We need a rib for the wing's centre section that also holds one end of a launch-hook block. 300 a year.

Datum: the axis of the 25 mm wing joiner tube, which passes square through the rib on the chord plane. Aft is positive.
- Wing shells above and below: leading edge at −219, trailing edge at +257. Inside them there is 37 mm above and 31 mm below the chord plane at the thickest point.
- A cross frame, 3 mm thick, from −79 to −76. It already stands in place, slotted from its top down to the chord plane, and the rib is lowered onto it.
- The hook block lies against the outboard face, with M3 threads at −192 and −173 on the chord plane. The hook's 350 N acts 7.5 mm above the chord plane and is shared with a second rib; this one takes 190 N of it, forward or aft.
- Wing leads, in a bundle up to 12 mm, cross at +48.

It stays dry but gets warm in the sun. Every gram counts.

The rib gives the shells their shape and passes 190 N from two screws into them. I cut it from 3 mm birch plywood by laser, which makes the curved outline and all holes in one pass and needs no tool.

Each screw brings 95 N forward or aft. The pull acts 7.5 mm above the screws, which stand 19 mm apart, so each also brings 190 × 7.5 / 19 = 75 N up or down, and 121 N in all. On 3 × 3 mm of wood that is about 13 MPa, which plywood carries along its face. The holes are 3.4 mm, and the wood round them stays whole.

A 3.2 mm slot runs from the lower edge to the chord plane, so the rib drops into the frame's upper slot and both keep half their height. The joiner hole is 25.2 mm, which leaves room for glue, and the leads get 13 mm.

Three more holes, of 44, 44 and 16 mm, only save weight. The rib stops 16 mm short of the trailing edge, where the shells are too close together for it to help.

The model, in build123d:

```python
"""Hook rib. In the finished solid X runs aft, with the joiner's axis at X = 640, and Y runs up from the chord plane."""

import functools
import math
from bisect import bisect
from build123d import *

APEX, ROOT_TE = 207, 763                # leading and trailing edge on the centre line
LE_SWEEP, TE_SWEEP = 27, 17.7
JOINT = 482
WEDGE, TE_HALF = 0.115, 1.0             # slope and edge of the section's straight rear part
CREST = {1: 0.45, -1: 0.7}              # share of the chord that is curved, above and below
FILLET = [(55, 0.62), (67, 0.56), (76, 0.36), (85, 0.13), (94, 0.025), (103, 0)]  # x, swelling of the root
FILLET_SHARE = {1: 0.55, -1: 1}
SHELL = 0.8
BOND = 0.15
SLOT_PLAY = 0.2
RIB, WEB, END_RIB = 3, 3, 6
FRONT_FRAME = 335
SPAR_FRAME = 561
CENTRE_RIBS = [(104, RIB), (250, RIB), (420, RIB), (JOINT - END_RIB - 0.2, END_RIB)]
CENTRE_HOLES = [(302, 385, 445, 505, 594), (385, 440, 505, 594), (515, 594, 760), (515, 594, 740)]
JOINER_Y = 640
JOINER_D = 25
LEAD_Y = 688
LEAD_HOLE = 13
ROOT_GROMMET = (30, 14)
DRAG_Y = 790
DRAG_BLOCK_OUT = [(6.6, -5), (7, -4.6), (7, 0), (9, 0), (9, 19)]
RADIO_Y = 500
RADIO_LUGS = [(-22, -22), (22, 22)]
HOOK_BLOCK = 10
HOOK_BOLTS = (448, 467)
HOOK_TENON = (470, 479)                 # where the hook's block enters the end rib
AERIAL_D, AERIAL_Y = 12, 740            # an aerial along the span, which crosses the rib at 250 and not this one
CLEAR = {2: 2.4, 2.5: 2.9, 3: 3.4, 4: 4.5}
SIDES = (1, -1)                         # left and right, or upper and lower


def sin(angle):
    return math.sin(math.radians(angle))


def cos(angle):
    return math.cos(math.radians(angle))


def tan(angle):
    return math.tan(math.radians(angle))


def lead(x):
    return APEX + abs(x) * tan(LE_SWEEP)


def trail(x):
    return ROOT_TE + abs(x) * tan(TE_SWEEP)


def blend(rows, at):
    """The sizes between two rows, on curves that pass through all rows and never overshoot them."""
    rates = [[(v - u) / (b[0] - a[0]) for u, v in zip(a, b)] for a, b in zip(rows, rows[1:])]
    slopes = [rates[0], *([2 * p * q / (p + q) if p * q > 0 else 0 for p, q in zip(a, b)] for a, b in zip(rates, rates[1:])), rates[-1]]
    k = min(max(bisect([r[0] for r in rows], at) - 1, 0), len(rows) - 2)
    h = rows[k + 1][0] - rows[k][0]
    t = (at - rows[k][0]) / h
    return [(1 + 2 * t) * (1 - t) ** 2 * a + t * (1 - t) ** 2 * h * p + t * t * (3 - 2 * t) * b + t * t * (t - 1) * h * q
            for a, b, p, q in zip(rows[k], rows[k + 1], slopes[k], slopes[k + 1])][1:]


def foil(x, side, u, inset):
    """A point (y, height) of the wing section's curved part, from the nose (u = 0) to its end (u = 1), inset from the outside."""
    chord = trail(x) - lead(x)
    swell = blend(FILLET, max(x, FILLET[0][0]))[0] * FILLET_SHARE[side] if x < FILLET[-1][0] else 0

    def outside(u):
        share = CREST[side] * (1 - cos(90 * u))
        w = min(max((share - 0.13) / 0.22, 0), 1)
        return lead(x) + share * chord, (WEDGE * chord * (1 - share) * (1 + swell * w * w * (3 - 2 * w)) + TE_HALF) * sin(90 * u)

    (y, h), (y0, h0), (y1, h1) = outside(u), outside(u - 1e-5), outside(u + 1e-5)
    step = math.hypot(y1 - y0, h1 - h0)
    inset *= math.hypot(1, tan(LE_SWEEP) * (h1 - h0) / step)
    return y + inset * (h1 - h0) / step, h - inset * (y1 - y0) / step


def foil_end(x, inset):
    return trail(x) - inset, TE_HALF + inset * (WEDGE - math.hypot(1, WEDGE))


@functools.cache
def foil_table(x, side, inset):
    return [foil(x, side, k / 120, inset) for k in range(121)] + [foil_end(x, inset)]


def depth(x, y, side, inset):
    """How far the wing reaches above or below its plane."""
    table = foil_table(abs(x), side, inset)
    k = min(max(bisect([p[0] for p in table], y) - 1, 0), len(table) - 2)
    (y0, h0), (y1, h1) = table[k], table[k + 1]
    return h0 + (h1 - h0) * (y - y0) / (y1 - y0)


def curve(points):
    return Edge.make_spline([Vector(p) for p in points], parameters=list(range(len(points))))


def rib_outline(x, thickness, inset, end):
    """The wing's section where a rib fits between both of its faces, back to y = end."""
    halves = []
    for side in SIDES:
        nose = [foil(x + thickness, side, k / 16, inset) for k in range(17)]
        halves.append([(y, side * min(h, depth(x, y, side, inset))) for y, h in nose])
    upper, lower = halves
    tail = [upper[-1], *[(end, side * depth(x, end, side, inset)) for side in SIDES], lower[-1]]
    return Face(Wire([curve(upper), *Wire.make_polygon(tail, close=False).edges(), curve(lower)]))


def lightening(x, y, largest=18):
    """Centre and radius of a hole that leaves a rim all round."""
    up, down = (depth(x, y, side, SHELL) for side in SIDES)
    return (y, (up - down) / 2), min(round((up + down) / 2 - 8), largest)


RADIO_BOLTS = [(RADIO_Y + y, z) for y, z in RADIO_LUGS]
k = 2

x, thickness = CENTRE_RIBS[k]
outline = rib_outline(x, thickness, SHELL + BOND, trail(x) - 16)
with BuildPart() as rib:
    with BuildSketch():
        add(outline)
        for y in (FRONT_FRAME, SPAR_FRAME)[k > 0:]:
            with Locations((y + WEB / 2, -30)):
                Rectangle(WEB + SLOT_PLAY, 60, mode=Mode.SUBTRACT)
        with Locations((JOINER_Y, 0)):
            Circle(JOINER_D / 2 + 0.1, mode=Mode.SUBTRACT)
        for centre, radius in (lightening(x, y, 22 if k else 18) for y in CENTRE_HOLES[k]):
            with Locations(centre):
                Circle(radius, mode=Mode.SUBTRACT)
        with Locations((LEAD_Y, 0)):
            if k < 3:
                Circle(LEAD_HOLE / 2, mode=Mode.SUBTRACT)
            else:
                Rectangle(*[size + SLOT_PLAY for size in ROOT_GROMMET], mode=Mode.SUBTRACT)
        if k == 0:
            with Locations(*RADIO_BOLTS):
                Circle(3.5, mode=Mode.SUBTRACT)
        if k == 1:
            with Locations((AERIAL_Y, 0)):
                Circle(AERIAL_D / 2 + 0.1, mode=Mode.SUBTRACT)
        if k == 2:
            with Locations(*[(y, 0) for y in HOOK_BOLTS]):
                Circle(CLEAR[3] / 2, mode=Mode.SUBTRACT)
        if k == 3:
            with Locations((DRAG_Y, 0)):
                Circle(DRAG_BLOCK_OUT[1][0] + 0.05, mode=Mode.SUBTRACT)
            with Locations((sum(HOOK_TENON) / 2, 0)):
                Rectangle(HOOK_TENON[1] - HOOK_TENON[0] + SLOT_PLAY, HOOK_BLOCK + SLOT_PLAY, mode=Mode.SUBTRACT)
    extrude(amount=thickness)

result = rib.part
```
